The deck of our survey boat is a 4 mm plastic sheet, too thin to hold the screws of a hatch lid. Design the piece that stiffens the opening from below and holds those screws.

Take the middle of the hatch as datum. The deck turns up by 55° into a raised rim whose foot measures 430 × 270 outside; underneath, the bend has a radius of 16. Six M5 lid screws come down at (±160, ±148) and (±228, 0). Each ends in a closed nut put in from below: flange 17 across, barrel 6.3 across, 10 long overall. The lid's seal pushes back with up to 180 N per screw.

A battery of 330 × 175 must pass. Inside the hull there is 335 of width at the narrowest hatch. Lengthwise, at the tightest one, a bulkhead stands 242 ahead of the datum and a beam's pad 243 behind it. The air there is damp. Twelve a year.

The frame spreads six screw loads of 180 N into a thin deck and must glue well to it. Marine plywood, 12 thick, does both. It is routed in one setting and varnished except on its glue faces.

The outline is 480 × 320, which fits the 335 of room and clears the bulkhead by 2 and the pad by 3. The opening is 434 × 274, wider than the rim's foot, so the battery passes with about 50 to spare on each side.

That leaves a ring 23 wide. The nuts' flanges set this width: 17 across, with 3.5 of wood outside and 2.5 inside. The six holes are 6.5 for the 6.3 barrels, and 12 of thickness takes their length.

Round the opening the upper face is 1 mm lower over a width of 5, under the place where the sheet turns up. This step begins 18 from the outer edge, and the holes reach 12 + 3.25 = 15.25 in, which leaves 2.75 of glued wood between it and each hole. A step 9.5 wide would begin at 13.5 and cut 1.75 into all six holes: water that follows a screw could then run over the closed nut and through the step into the hull. At 5 wide the step still takes in the whole bend. The bend begins 18.75 from the outer edge: the rim's foot lies 25 in, and the sheet, with a radius of 16 − 4 = 12 on top, starts to turn 12 × tan 27.5° = 6.25 before it.

CAD program (build123d, mm):

```python
"""Hatch frame."""

from functools import cache
from build123d import *

BOTH = (-1, 1)
PLY = 12
LID = (480, 320)
LID_R = 12
COAMING_R = 28
GASKET_W = 20
FRAME_W, FRAME_LAND, FRAME_REBATE = 23, 18, 1
LID_SCREWS = [(i * x, y) for i in BOTH for x, y in ((160, -148), (228, 0), (160, 148))]
TEE_HOLE = {5: 6.5, 8: 10}


def hatch_opening(width):
    """The outline that lies so far inside a lid's edge."""
    with BuildSketch() as opening:
        RectangleRounded(LID[0] - 2 * width, LID[1] - 2 * width, COAMING_R + GASKET_W - width + 4)
    return opening.sketch


def hatch_ring(thickness, width, hole):
    opening = hatch_opening(width)
    with BuildPart() as frame:
        with BuildSketch():
            RectangleRounded(*LID, LID_R)
            add(opening, mode=Mode.SUBTRACT)
            with Locations(*LID_SCREWS):
                Circle(hole / 2, mode=Mode.SUBTRACT)
        extrude(amount=thickness)
    return frame.part


@cache
def make_hatch_frame():
    """Bonded under the deck, and rebated where the sheet turns up into the coaming."""
    plain, rebate = hatch_ring(PLY, FRAME_W, TEE_HOLE[5]), hatch_opening(FRAME_LAND)
    with BuildPart() as frame:
        add(plain)
        with BuildSketch(Plane.XY.offset(PLY)):
            add(rebate)
        extrude(amount=-FRAME_REBATE, mode=Mode.SUBTRACT)
    return frame.part


result = make_hatch_frame()
```
